This housing joins a welding robot's elbow axis to the forearm's twist axis, 150 above it and square to it. Datum: elbow axis, with x 0 at the twist axis; x toward its motor, y to the rear, z up.
- Elbow reducer: seat at x -38, pilot 124 × 22, sixteen M6 on 134, flange 145 across; 412 N m peak.
- Elbow motor, 80 mm frame, 151 long: face at x 30, pilot 70, four M6 on 90. Grease fills the space between, through an M6 nipple at the rear, x -3.
- Twist reducer: seat at y -84, 80 across, body 60, eight M4 on 71. Its belt leaves toward +x at y -32.
- Forearm tube: face at y -112, eight M5 at radius 49.
- Belt box: face at x 58, two M5 at y -38, z 113.5 and 186.5.
- Rear cover: y 40, four M4 on 105.
- Zero pin: 6 mm, along x at y -10, z -85.
- Feeder bracket: face at z 208, four M6, 100 N.
- Splashes; the shoulder lifts this part; 400 a year.

Two crossed bores with faces on five sides suit a casting. The shoulder has to lift it, so it is A356, sand-cast and then bored and milled.

The lower barrel is 146 across, about the size of the reducer's 145 flange. It runs on to x 79 as a well round the motor, which sinks 49 into it and sticks out less. Water would collect there, so an 8 mm hole drains the well downward.

The reducer's screws carry little: 412 / 0.067 / 16 = 380 N each.

The upper casing is 115 wide, with a room of 47 radius for the belt pulley, so its sides are 10 to 11 thick. It is round below, and flat on top for the feeder bracket. The bracket's four holes are tapped 12 deep and drilled 14.5, so the inner two end 2.4 from the room. Tapped 14 and drilled 16.5, they would end only 0.7 from it, less than a sand core may shift, so some would break through and leave only the screws' thread locker to keep splashes out. A 22 × 60 window lets the belt out. A hollow neck with 10 mm side walls joins the two, and a lug on the barrel has a reamed 6 mm hole for a zero pin.

The part in CadQuery (millimetres):

```python
"""Elbow housing."""

import math
import cadquery as cq

ELBOW_OFFSET = 150
DRAFT, STOCK = 1.2, 3  # on castings
LEAD_IN = 0.5
PITCH = {4: 0.7, 5: 0.8, 6: 1}
TAP_DRILL = {4: 3.3, 5: 4.2, 6: 5}
DRILL_POINT = 0.182  # of the diameter, 140 degrees
O = (0, 0, 0)

MOTOR_PILOT, MOTOR_CIRCLE = 70, 90
RV_CIRCLE, RV_COUNT, RV_PILOT, RV_PILOT_L = 134, 16, 124, 22
CORD_DEEP, CORD_WIDE = 1.15, 2.1  # an O-ring's groove

J3_CASE_X = -38
ZERO_PIN = (-10, -85)  # a 6 mm pin through the elbow's lug and the arm's pad sets the J3 zero
BARREL_R, BARREL_END, J3_MOTOR_X, MOTOR_WELL, J3_PAD_R = 73, 79, 30, 57, 50
J4 = (0, 0, ELBOW_OFFSET)
CASING_R, CASING_FRONT, CASING_BACK, CASING_ROOM, NECK_X = 58, -112, 40, 47, (-36, 42)
J4_CASE_Y = -84
J4_D = 80
J4_CIRCLE = 71
J4_BODY_D = 60
ELBOW_LUG_X = (-22, 3)
BELT_BOX = (-48, -14)
BELT_BOX_HALF = 44
BELT_ROOM = 29
J4_BELT_Y = -32
BELT_BOX_SCREWS = [(-38, side * 36.5) for side in (-1, 1)]


def polar(r, angle):
    return r * math.cos(math.radians(angle)), r * math.sin(math.radians(angle))


TUBE_SCREWS = [polar(49, 90 * k + a) for k in range(4) for a in (30, 60)]


def box(u0, u1, v0, v1, r=0):
    return [(u0, v0, r), (u1, v0, r), (u1, v1, r), (u0, v1, r)]


BELT_WINDOW = box(J4_BELT_Y - 10, J4_BELT_Y + 12, ELBOW_OFFSET - BELT_ROOM - 1, ELBOW_OFFSET + BELT_ROOM + 1, 7)


def outline(plane, points, origin=O):
    """A closed outline of corners (u, v) and rounded corners (u, v, radius)."""
    path = cq.Workplane(plane, origin=origin)
    for k, here in enumerate(points):
        p, r = cq.Vector(*here[:2]), here[2] if len(here) == 3 else 0
        start = p
        if r:
            a = (cq.Vector(*points[k - 1][:2]) - p).normalized()
            b = (cq.Vector(*points[(k + 1) % len(points)][:2]) - p).normalized()
            half = a.getAngle(b) / 2
            reach = r / math.tan(half)
            start = p + a * reach
        path = path.lineTo(start.x, start.y) if k else path.moveTo(start.x, start.y)
        if r:
            path = path.threePointArc(p + (a + b).normalized() * (r / math.sin(half) - r), p + b * reach)
    return path.close()


def turned(plane, points, origin=O):
    """A section of (radius, place along the axis) revolved about the plane's y."""
    return outline(plane, points, origin).revolve(360, (0, 0), (0, 1))


def drafted(a, b, points):
    """An outline at a mould's parting, x = 0, that narrows toward a and toward b."""
    return outline("YZ", points).extrude(b, taper=DRAFT).union(outline("YZ", points).extrude(a, taper=DRAFT))


def cone(r, a, b):
    """The radius at b of a drafted round that has radius r at a."""
    return r - abs(b - a) * math.tan(math.radians(DRAFT))


def blend(body, feature, radius):
    """Joins a feature to a body and fillets the edges where they meet."""
    old = cq.Compound.makeCompound(body.edges().vals() + feature.edges().vals())
    return (
        body.union(feature)
        .edges()
        .filter(lambda e: cq.Vertex.makeVertex(*e.positionAt(0.5).toTuple()).distance(old) > 1e-3)
        .fillet(radius)
    )


def tapped(places, d, depth):
    """Tapped holes with their drill points, down from the places on a workplane."""
    core, deep = TAP_DRILL[d] / 2, depth + 2.5 * PITCH[d]
    tool = (
        cq.Workplane("XZ")
        .polyline([(0, 0), (d / 2, 0), (d / 2, -depth), (core, -depth), (core, -deep), (0, -deep - 2 * core * DRILL_POINT)])
        .close()
        .revolve(360, (0, 0), (0, 1))
        .val()
    )
    return places.eachpoint(lambda loc: tool.moved(loc), True)


# the casting
top, side, (y, z) = ELBOW_OFFSET + CASING_R + STOCK, CASING_R - 1, ZERO_PIN
case, floor = J3_CASE_X - STOCK, J3_MOTOR_X - STOCK
barrel = turned("ZX", [
    (0, case), (cone(BARREL_R, 0, case), case), (BARREL_R, 0), (cone(BARREL_R, 0, BARREL_END), BARREL_END, 4),
    (MOTOR_WELL + 1.5, BARREL_END, 3), (MOTOR_WELL, floor, 2), (J3_PAD_R + 1, floor, 2),
    (J3_PAD_R, J3_MOTOR_X + STOCK), (0, J3_MOTOR_X + STOCK),
])

neck = (
    drafted(*NECK_X, [(-30, 30, 6), (40, 30, 6), (CASING_BACK - 3, 128, 6), (-66, 128, 6), (-70, 84, 8), (-46, 52, 6)])
    .faces("<X or >X").edges().fillet(4)
    .cut(cq.Workplane("YZ", origin=(-50, 0, 0)).circle(BARREL_R - 7).extrude(100))
)
elbow = blend(barrel, neck, 3.5)

# the J4 casing: round at the front, square-shouldered behind
casing = (
    cq.Workplane("XZ", origin=(0, CASING_BACK + 6, 0))
    .moveTo(-side, ELBOW_OFFSET)
    .threePointArc((0, ELBOW_OFFSET - side), (side, ELBOW_OFFSET))
    .lineTo(side, top)
    .lineTo(-side, top)
    .close()
    .extrude(CASING_BACK - CASING_FRONT + 12)
    .edges("|Y and >Z").fillet(9)
    .intersect(turned("ZY", [
        (0, CASING_FRONT - 6), (side - 0.5, CASING_FRONT - 6), (side - 0.2, -92, 20), (side + 28, -56),
        (side + 28, CASING_BACK + 6), (0, CASING_BACK + 6),
    ], J4))
    .intersect(drafted(-CASING_R, CASING_R, box(CASING_FRONT - STOCK, CASING_BACK + STOCK, 0, top)))
)
elbow = blend(elbow, casing, 3.5)

belt_box = outline("YZ", box(BELT_BOX[0] - 3, BELT_BOX[1] + 4, ELBOW_OFFSET - BELT_BOX_HALF - 3, ELBOW_OFFSET + BELT_BOX_HALF + 3, 5))
elbow = elbow.union(belt_box.extrude(CASING_R + STOCK, taper=DRAFT))

lug = (
    drafted(*ELBOW_LUG_X, [(y - 14, -60), (y - 12, z - 12, 11), (y + 12, z - 12, 11), (y + 14, -60)])
    .faces("<X or >X").edges().fillet(2)
)
elbow = blend(elbow, lug, 3)

# the cored room
case_r, motor_r, unit_r, body_r = RV_PILOT / 2 - STOCK, MOTOR_PILOT / 2 - STOCK, J4_D / 2 - STOCK, J4_BODY_D / 2 - 2
case_end = J3_CASE_X + RV_PILOT_L
seat = case_end - STOCK
room = (
    turned("ZX", [
        (0, case), (case_r, case), (case_r, seat), (48, seat), (48, J3_MOTOR_X - 20, 6),
        (motor_r, J3_MOTOR_X - 20), (motor_r, J3_MOTOR_X + STOCK), (0, J3_MOTOR_X + STOCK),
    ])
    .union(turned("ZY", [
        (0, CASING_FRONT - 4), (unit_r, CASING_FRONT - 4), (unit_r, J4_CASE_Y - STOCK), (body_r, J4_CASE_Y - STOCK),
        (body_r, J4_CASE_Y + 17), (CASING_ROOM, J4_CASE_Y + 17, 6), (CASING_ROOM, CASING_BACK + 4), (0, CASING_BACK + 4),
    ], J4))
    .union(
        outline("YZ", box(-48, 26, BARREL_R + 1, ELBOW_OFFSET - 20, 8), (NECK_X[0] + 10, 0, 0))
        .extrude(NECK_X[1] - NECK_X[0] - 20)
    )
)
elbow = elbow.cut(room)

# the casting's stock comes off the machined faces
skim = 3 * STOCK
elbow = (
    elbow
    .cut(cq.Workplane("YZ", origin=(J3_CASE_X, 0, 0)).circle(BARREL_R + 1).extrude(-skim))
    .cut(cq.Workplane("YZ", origin=(J3_MOTOR_X, 0, 0)).circle(J3_PAD_R + 3).extrude(skim))
    .cut(outline("YZ", box(-60, 0, BARREL_R + 20, 210), (CASING_R, 0, 0)).extrude(skim))
    .cut(cq.Workplane("XZ", origin=(0, CASING_FRONT, 0)).rect(1800, 1800).extrude(skim))
    .cut(cq.Workplane("XZ", origin=(0, CASING_BACK, ELBOW_OFFSET)).circle(85).extrude(-skim))
    .cut(cq.Workplane("XY", origin=(0, 0, ELBOW_OFFSET + CASING_R)).rect(1800, 1800).extrude(skim))
    .cut(outline("YZ", BELT_WINDOW, (30, 0, 0)).extrude(CASING_R - 30))
)

# stepped bores with their lead-ins
J3_CASE_SEAT = turned("ZX", [
    (0, J3_CASE_X), (RV_PILOT / 2 + LEAD_IN, J3_CASE_X), (RV_PILOT / 2, J3_CASE_X + LEAD_IN),
    (RV_PILOT / 2, case_end), (0, case_end),
])
# a recess at the mouth for the O-ring that lies round the motor's pilot
groove_r, groove_x = MOTOR_PILOT / 2 + CORD_WIDE, J3_MOTOR_X - CORD_DEEP
J3_MOTOR_SEAT = turned("ZX", [
    (0, J3_MOTOR_X), (groove_r, J3_MOTOR_X), (groove_r, groove_x), (MOTOR_PILOT / 2, groove_x),
    (MOTOR_PILOT / 2, J3_MOTOR_X - 22), (0, J3_MOTOR_X - 22),
])
J4_SEAT = turned("ZY", [
    (0, CASING_FRONT), (J4_D / 2 + LEAD_IN, CASING_FRONT), (J4_D / 2, CASING_FRONT + LEAD_IN), (J4_D / 2, J4_CASE_Y),
    (J4_BODY_D / 2 + 1, J4_CASE_Y), (J4_BODY_D / 2 + 1, J4_CASE_Y + 18), (0, J4_CASE_Y + 18),
], J4)
elbow = elbow.cut(J3_CASE_SEAT).cut(J3_MOTOR_SEAT).cut(J4_SEAT)

# drilled, tapped and reamed holes
J3_CASE_HOLES = tapped(cq.Workplane("ZY", origin=(J3_CASE_X, 0, 0)).polarArray(RV_CIRCLE / 2, 11.25, 360, RV_COUNT), 6, 16)
J3_MOTOR_HOLES = tapped(cq.Workplane("YZ", origin=(J3_MOTOR_X, 0, 0)).polarArray(MOTOR_CIRCLE / 2, 45, 360, 4), 6, 14)
ELBOW_LUG_HOLE = cq.Workplane("YZ", origin=(ELBOW_LUG_X[0], 0, 0)).pushPoints([ZERO_PIN]).circle(3).extrude(ELBOW_LUG_X[1] - ELBOW_LUG_X[0])
J3_PLUG = (
    cq.Workplane("XZ", origin=(-3, BARREL_R, 0)).circle(3).extrude(BARREL_R - 42)
    .union(cq.Workplane("XZ", origin=(-3, BARREL_R + 3, 0)).circle(6).extrude(5))
)
WELL_DRAIN = cq.Workplane("XY", origin=(J3_MOTOR_X + 4, 0, -BARREL_R)).circle(4).extrude(BARREL_R - MOTOR_WELL + 4)
J4_CASE_HOLES = tapped(cq.Workplane("XZ", origin=(0, J4_CASE_Y, ELBOW_OFFSET)).polarArray(J4_CIRCLE / 2, 22.5, 360, 8), 4, 11)
TUBE_HOLES = tapped(cq.Workplane("XZ", origin=(0, CASING_FRONT, ELBOW_OFFSET)).pushPoints(TUBE_SCREWS), 5, 11)
BACK_HOLES = tapped(cq.Workplane("ZX", origin=(0, CASING_BACK, ELBOW_OFFSET)).polarArray(105 / 2, 45, 360, 4), 4, 10)
BRACKET_HOLES = tapped(
    cq.Workplane("XY", origin=(0, 0, ELBOW_OFFSET + CASING_R)).pushPoints([(u, 27) for u in (-42, -26, 26, 42)]), 6, 12
)  # no deeper: the inner two end 2.4 from the cored room
BELT_BOX_TAPS = tapped(cq.Workplane("YZ", origin=(CASING_R, 0, ELBOW_OFFSET)).pushPoints(BELT_BOX_SCREWS), 5, 12)

for holes in (J3_CASE_HOLES, J3_MOTOR_HOLES, ELBOW_LUG_HOLE, J3_PLUG, WELL_DRAIN, J4_CASE_HOLES, TUBE_HOLES, BACK_HOLES, BRACKET_HOLES, BELT_BOX_TAPS):
    elbow = elbow.cut(holes)

result = elbow
```
